- Closes a switch box and carries its position indicator. IP65, 3,000 a year.
- Datum: the shaft's axis, at the box's underside; x to the right.
- Base: rim at 30 high with a seal cord; M5 threads at (-62, ±35) and (39.5, ±31). The screws must stay in the lid when it comes off, held by 7 x 0.5 mm washers.
- Inside: switches to 37.6 high within 35.5 of the axis, screw heads to 40 within 31; terminals to 33.5 high, out to x -36.
- Shaft: 8 mm, in a pressed bush 10 across, flange seated at 40.
- Clear dome: lands at 48, 65 mm flange, four M3 screws on a 50 mm square, O-ring 59 x 1.5.
- Indicator: a rotor with a 12 mm hub, which must stay centred with the lid off, and a fixed mask with 3 mm slots 26.2 front and rear.
- A bracket leg stands at x -69.5.

Die-cast A380 gives the bosses, slopes and bearing in one shot; only holes and threads are machined before painting.

The roof is 2.4 mm thick on the flat under the dome, 1.2 mm below the O-ring's groove and about 3 to 5 mm on the cone and the slope. It follows what lies under it. It rises as a cone over the switches to the dome's seat at 48, and slopes down to the left over the lower terminals.

Each screw has a 5.5 mm hole, opened to 7.5 mm for 3.5 mm from below. The retaining washer sits in there and doesn't hold the lid off the seal.

The dome's M3 holes end blind in bosses, so water at a screw can't get into the box. Its O-ring lies in a groove 1.2 deep, squeezed by 20%.

A ring 3 mm high round the shaft hole carries the rotor's hub with about half a millimetre of play, so the rotor stays put when the lid is lifted. Two small pegs key the mask.

The part in CadQuery (millimetres):

```python
"""Box lid."""

import math
import cadquery as cq

PITCH = {2.5: 0.45, 3: 0.5, 4: 0.7, 5: 0.8, 6: 1, 8: 1.25, 10: 1.5}
CLEAR = {5: 5.5, 6: 6.6, 8: 9, 10: 10.5}
DRAFT, CORE_DRAFT = 2, 3.5  # on the outside and the inside of die castings
BOX_R, BOX_LEFT, BOX_HALF, BOX_CORNER = 45, 65, 38, 16
SEAM = 30
LID_RIM = 36
LID_TOP = 48
LID_FLAT = 33.5
LID_SLOPE = [(LID_RIM, 64, 37), (40, 58, 32), (LID_TOP, 38, 21)]  # height, reach to the left, half width
BOX_BOSS, BOX_SCREWS = 12.5, [(-62, -35), (-62, 35), (39.5, -31), (39.5, 31)]  # x, y
DOME_EARS = 50
DOME_EAR = 11
MASK_R = 27.7
BOX_INSIDE = 5
BOX_WALL = 3
HUB = 18
LID_HUB = 40
DOME_THREAD = 6
CORD = 1.5
CORD_GROOVE = 2.1
CORD_DEEP = 1.2
DOME_SEAL = 59
SHAFT_UPPER = 8
MASK_KEY = 3
RETAINER = (7, 5, 0.5)
RETAINER_ROOM = 3.5
ROTOR_SEAT = 12.9
ROTOR_SEAT_HIGH = 3


def level(z):
    return cq.Workplane("XY", origin=(0, 0, z))


def post(points, d, z0, z1, draft=DRAFT):
    """A boss or cored hole that is d across at z0 and narrows toward z1."""
    high = abs(z1 - z0)
    cone = cq.Solid.makeCone(
        d / 2,
        d / 2 - high * math.tan(math.radians(draft)),
        high,
        cq.Vector(0, 0, z0),
        cq.Vector(0, 0, 1 if z1 > z0 else -1),
    )
    return cq.Workplane("XY").pushPoints(points).eachpoint(lambda loc: cone.moved(loc))


def tapped(body, points, z, d, deep):
    """A blind thread down from each point, and its tap drill two pitches further."""
    pitch = PITCH[d]
    return (
        body.copyWorkplane(level(z)).pushPoints(points).hole(d, deep)
        .copyWorkplane(level(z)).pushPoints(points).hole(round(d - pitch, 1), deep + 2 * pitch)
    )


def corners(x, y):
    return [(i * x / 2, j * y / 2) for i in (-1, 1) for j in (-1, 1)]


def rounded(left, length, width, r):
    """A rounded rectangle that starts at x = left."""
    return (
        cq.Sketch()
        .push([(left + length / 2, 0)])
        .rect(length, width)
        .reset()
        .vertices()
        .fillet(r)
        .reset()
    )


def box_outline(inset):
    return (
        cq.Sketch()
        .circle(BOX_R - inset)
        .face(rounded(inset - BOX_LEFT, BOX_LEFT + 20, 2 * (BOX_HALF - inset), BOX_CORNER - inset))
        .clean()
        .reset()
        .vertices()
        .filter(lambda v: -BOX_R < v.X < 0)
        .fillet(10 + inset)
        .reset()
    )


def box_flange():
    return (
        cq.Sketch()
        .face(box_outline(0))
        .push(BOX_SCREWS)
        .circle(BOX_BOSS / 2)
        .reset()
        .clean()
        .vertices()
        .filter(lambda v: any(abs(math.dist((v.X, v.Y), s) - BOX_BOSS / 2) < 0.01 for s in BOX_SCREWS))
        .fillet(3)
        .reset()
    )


def lid_roof(wall):
    """The cone under the dome and the slope over the terminals; with wall, the room under them."""
    sections = [
        rounded(1.6 * wall - left, left + 10, 2 * half - 3.2 * wall, BOX_CORNER - 1 - 1.6 * wall)
        .moved(cq.Location(cq.Vector(0, 0, z - 0.8 * wall)))
        .faces()
        .val()
        .outerWire()
        for z, left, half in LID_SLOPE
    ]
    cone = cq.Solid.makeCone(
        BOX_R - 1 - 1.6 * wall,
        LID_FLAT - 0.6 * wall,
        LID_TOP - LID_RIM,
        cq.Vector(0, 0, LID_RIM - 0.8 * wall),
    )
    return cq.Workplane(obj=cq.Solid.makeLoft(sections)).union(cone)


def box_lid_casting():
    ears = corners(DOME_EARS, DOME_EARS)
    centre = [(0, 0)]
    room = level(SEAM).placeSketch(box_outline(BOX_INSIDE)).extrude(
        LID_RIM - 0.8 * BOX_WALL - SEAM, taper=CORE_DRAFT + 2
    )
    groove = (
        level(LID_TOP - CORD_DEEP)
        .circle((DOME_SEAL + CORD + CORD_GROOVE) / 2)
        .circle((DOME_SEAL + CORD - CORD_GROOVE) / 2)
        .extrude(CORD_DEEP)
    )
    return (
        level(SEAM)
        .placeSketch(box_flange())
        .extrude(LID_RIM - SEAM, taper=DRAFT)
        .union(lid_roof(0))
        .cut(post(BOX_SCREWS, BOX_BOSS + 1.5, LID_TOP, LID_RIM, CORE_DRAFT))
        .union(post(ears, DOME_EAR + 0.8, LID_RIM + 2, LID_TOP))
        .cut(room)
        .cut(lid_roof(BOX_WALL))
        .union(post(ears, 8, LID_TOP - 2, LID_HUB - 1.5, CORE_DRAFT + 1))
        .union(post(centre, HUB - 1, LID_TOP - 1, LID_HUB, CORE_DRAFT + 1))
        .union(post(centre, HUB - 1, LID_TOP, LID_TOP + ROTOR_SEAT_HIGH))  # the rotor's bearing
        .cut(post(centre, ROTOR_SEAT, LID_TOP + ROTOR_SEAT_HIGH, LID_TOP, CORE_DRAFT))
        .cut(groove)
        # pegs that key the mask
        .union(post([(0, MASK_R - 1.5), (0, 1.5 - MASK_R)], MASK_KEY - 0.2, LID_TOP, LID_TOP + 2, 5))
    )


lid = (
    box_lid_casting()
    .cut(level(SEAM).circle((SHAFT_UPPER + 2) / 2).extrude(LID_TOP - SEAM))
    .cut(level(SEAM).pushPoints(BOX_SCREWS).circle(CLEAR[5] / 2).extrude(LID_RIM - SEAM))
    .cut(level(SEAM).pushPoints(BOX_SCREWS).circle((RETAINER[0] + 0.5) / 2).extrude(RETAINER_ROOM))
)
lid = tapped(lid, corners(DOME_EARS, DOME_EARS), LID_TOP, 3, DOME_THREAD)

result = lid
```
